- Top of the squeegee bar on a floor scrubber. It closes the suction channel between two curved walls and carries everything on the bar. 200 a year.
- Datum: the middle of the suction port, whose pipe has a 33 mm bore.
- The walls are 4 mm steel, 750 mm wide, and stand underneath. Rear faces: the rear wall's 22.5 mm behind the datum with radius 1,150, the front wall's 19.5 mm ahead with radius 2,700. Both curve forward towards their ends.
- Blade and clamping band add 7 mm behind the rear wall and 6 mm ahead of the front wall, and should be covered.
- Two M8 knobs hold the bar to its carrier, 49.5 mm ahead and 70 mm either side. They come from above through the carrier and screw into M8 nuts that are welded under this plate. The carrier needs a flat seat round them.
- Guard rollers, 52 mm across, turn on M8 screws 65.5 mm ahead and 388 mm either side. They must be the first thing to touch a wall.
- Permanently wet with dirty, alkaline water.

Since this plate never dries, I make it of 4 mm stainless 304, so that a scratch in the coating doesn't rust. It is flat and all outline, which suits the laser.

The edges follow the walls. The rear edge has a radius of 1,157 mm, flush with the clamping band. The front edge has 2,686 mm and covers blade and band with 4 mm to spare. The plate is 63 mm deep in the middle and narrows towards the ends, as the channel does.

At each end a round pad of 24 mm radius carries the roller. I set its centre 6 mm back and 5 mm inwards from the screw, so the roller stands 7 mm proud at the side, and at least 12 mm of steel remains round the tapped hole.

A tongue in front gives the carrier its seat, with two 9 mm knob holes. The port is a 33 mm hole, equal to the pipe's bore, so no step catches dirt.

CAD program (CadQuery, mm):

```python
"""Squeegee plate. The middle of the suction port is at x = 505.5, y = 0; x points to the rear, and z = 0 is the underside."""

import math
import cadquery as cq

SIDES = (-1, 1)  # left, right
PLATE = 4
KNOBS = [(456, side * 70) for side in SIDES]
TONGUE_X = 439
REAR_R, REAR_X, FRONT_R, FRONT_X = 1150, 528, 2700, 486  # the rear face of each wall: radius, x in the middle
HOSE_BORE = 38
SPIGOT_X = 505.5
TIP_ROLLERS = [(440, side * 388) for side in SIDES]

SQUEEGEE_SPIGOT = [(16.5, 0), (HOSE_BORE / 2, 0), (HOSE_BORE / 2, 37), (HOSE_BORE / 2 - 1, 40), (16.5, 40)]

front = cq.Workplane("XY").moveTo(FRONT_X - FRONT_R, 0).circle(FRONT_R - 14).extrude(PLATE)
span = cq.Workplane("XY").moveTo(FRONT_X, 0).rect(200, 2 * TIP_ROLLERS[1][1]).extrude(PLATE)
tips = (
    cq.Workplane("XY")
    .pushPoints([(x + 6, y - math.copysign(5, y)) for x, y in TIP_ROLLERS])
    .circle(24)
    .extrude(PLATE)
)

# tongue under the carrier
tongue = (
    cq.Workplane("XY")
    .polyline([(TONGUE_X, -92), (TONGUE_X, 92), (FRONT_X - 3, 130), (FRONT_X - 3, -130)])
    .close()
    .extrude(PLATE)
    .edges("|Z and <X")
    .fillet(12)
)

plate = (
    cq.Workplane("XY")
    .moveTo(REAR_X - REAR_R, 0)
    .circle(REAR_R + 7)
    .extrude(PLATE)
    .cut(front)
    .intersect(span)
    .union(tips)
    .union(tongue)
)

for places, d in ((KNOBS, 9), (TIP_ROLLERS, 8), ([(SPIGOT_X, 0)], 2 * SQUEEGEE_SPIGOT[0][0])):
    plate = plate.cut(cq.Workplane("XY").pushPoints(places).circle(d / 2).extrude(PLATE))

result = plate
```
